Design the hub that feeds four water jets on the turning head of an underwater hull cleaner. It passes 70 L/min at 20 MPa from a hollow spindle above to four plain 316 tubes, 16 mm outside and 8 mm inside, which lie radially at 90° in one plane. Take that plane as height 0; the tubes' inner ends are 22 mm from the axis.

The spindle has a 9 mm bore and a flat tip at +9, 14 mm across, then an M16 x 1.5 thread from +13.5 to +26. A seal sleeve 20 mm across ends at +28, and the hub tightens against it. A fixed cover with a 40 mm hole lies at +29. Stay above -25, to clear the hull. Each jet pushes with 60 N at 165 mm radius; together they turn the rotor with 14 N m, in the direction that tightens the thread. Seawater; 20 a year.

Pressure, seawater and joints to 316 tubes all point to 316, turned from bar, with the tubes welded in.

The body is 60 mm across and 32 mm high. That gives each tube a socket 8 mm deep, which locates it for a weld all round. A jet's 60 N acts 135 mm from the hub's rim: 8.1 N m on the tube's 377 mm³ is 21 MPa at the weld.

The 9 mm bore stops just below the tubes' plane, and 8 mm cross holes drilled through the sockets meet it, so no plug is needed. A neck of 28 mm passes up to the sleeve, ends 1 mm below the cover, and leaves 6 mm of wall round the thread.

The thread doesn't seal. A 9 x 2 O-ring, of 90 Shore rubber to stand 20 MPa, lies in a pocket 13 mm across at its foot, and the spindle's tip closes that pocket to 1.6 mm, a squeeze of 20%. Only 0.05 mm is left for the ring to creep into. The jets' own torque keeps the hub tight.

The model, in FreeCAD:

```python
"""Jet hub. The plane of the tubes, height 0 in the brief, is at z = 68 here."""

import math
import FreeCAD as App
import Part
from FreeCAD import Vector

LEAD = 0.5                      # how far a cutter overruns the face
SLIP = 0.05                     # gap left under the rim of the spindle's tip
CORD = 2
GROOVE_H = 1.6
PORT_PITCH = 1.5
JETS = 4
JET_Z = 68
JET_ARM_D = 16
JET_ARM_BORE = 8
JET_ARM_IN = 22
JET_HUB_D, JET_HUB_Z, JET_HUB_SHOULDER, JET_HUB_NECK, JET_HUB_TOP = 60, 54, 86, 28, 96
SPINDLE_M = 16
SPINDLE_TIP = 77
SPINDLE_BORE = 9


def polar(r, angle, z=0):
    return Vector(r * math.cos(math.radians(angle)), r * math.sin(math.radians(angle)), z)


def around(count, start=0):
    return [start + 360 * k / count for k in range(count)]


def half(corners):
    """The half section (r, z) of a round piece."""
    return Part.makePolygon([Vector(r, 0, z) for r, z in corners])


def point_of(d):
    """The height of a 118 degree drill point."""
    return d / 2 / math.tan(math.radians(59))


def radial(r, z, count, start=0):
    """Places and inward directions round a cylinder."""
    return [(polar(r, a, z), polar(-1, a)) for a in around(count, start)]


def drill(piece, holes):
    """Cuts these holes in the piece."""
    for at, along, d, depth in holes:
        shank = Part.makeCylinder(d / 2, depth + LEAD, at - along * LEAD, along)
        point = Part.makeCone(d / 2, 0, point_of(d), at + along * depth, along)
        piece = piece.cut(shank.fuse(point))
    return piece


def jet_hub_holes():
    seat = JET_HUB_D / 2 - JET_ARM_IN
    holes = []
    for at, way in radial(JET_HUB_D / 2, JET_Z, JETS):
        holes.append((at, way, JET_ARM_D + 0.1, seat))
        holes.append((at + way * seat, way, JET_ARM_BORE, JET_ARM_IN - 2.5))
    return holes


HUB_FLOOR_Z, HUB_THREAD_Z, HUB_POCKET_Z, HUB_POCKET_D = SPINDLE_TIP - SLIP, SPINDLE_TIP + 2.5, SPINDLE_TIP - GROOVE_H, SPINDLE_BORE + 2 * CORD


def make_jet_hub_blank():
    core, floor = (SPINDLE_M - PORT_PITCH) / 2, JET_Z - 5
    r, neck = JET_HUB_D / 2, JET_HUB_NECK / 2
    edge, fillet, rim = 2, 3, 1     # chamfer of the body, fillet at the neck, chamfer of the top
    bottom = (0, JET_HUB_Z)

    outside = half([bottom, (r - edge, JET_HUB_Z), (r, JET_HUB_Z + edge),
                    (r, JET_HUB_SHOULDER - edge), (r - edge, JET_HUB_SHOULDER),
                    (neck + fillet, JET_HUB_SHOULDER)])
    bend = fillet * (1 - math.sqrt(0.5))
    corner = Part.Arc(Vector(neck + fillet, 0, JET_HUB_SHOULDER),
                      Vector(neck + bend, 0, JET_HUB_SHOULDER + bend),
                      Vector(neck, 0, JET_HUB_SHOULDER + fillet)).toShape()
    inside = half([(neck, JET_HUB_SHOULDER + fillet), (neck, JET_HUB_TOP - rim), (neck - rim, JET_HUB_TOP),
                   (SPINDLE_M / 2, JET_HUB_TOP), (SPINDLE_M / 2, HUB_THREAD_Z), (core, HUB_THREAD_Z), (core, HUB_FLOOR_Z),
                   (HUB_POCKET_D / 2, HUB_FLOOR_Z), (HUB_POCKET_D / 2, HUB_POCKET_Z),
                   (SPINDLE_BORE / 2, HUB_POCKET_Z), (SPINDLE_BORE / 2, floor), (0, floor - point_of(SPINDLE_BORE)), bottom])

    section = Part.Face(Part.Wire(outside.Edges + [corner] + inside.Edges))
    return section.revolve(Vector(0, 0, 0), Vector(0, 0, 1), 360)


result = drill(make_jet_hub_blank(), jet_hub_holes())
Part.show(result)
```
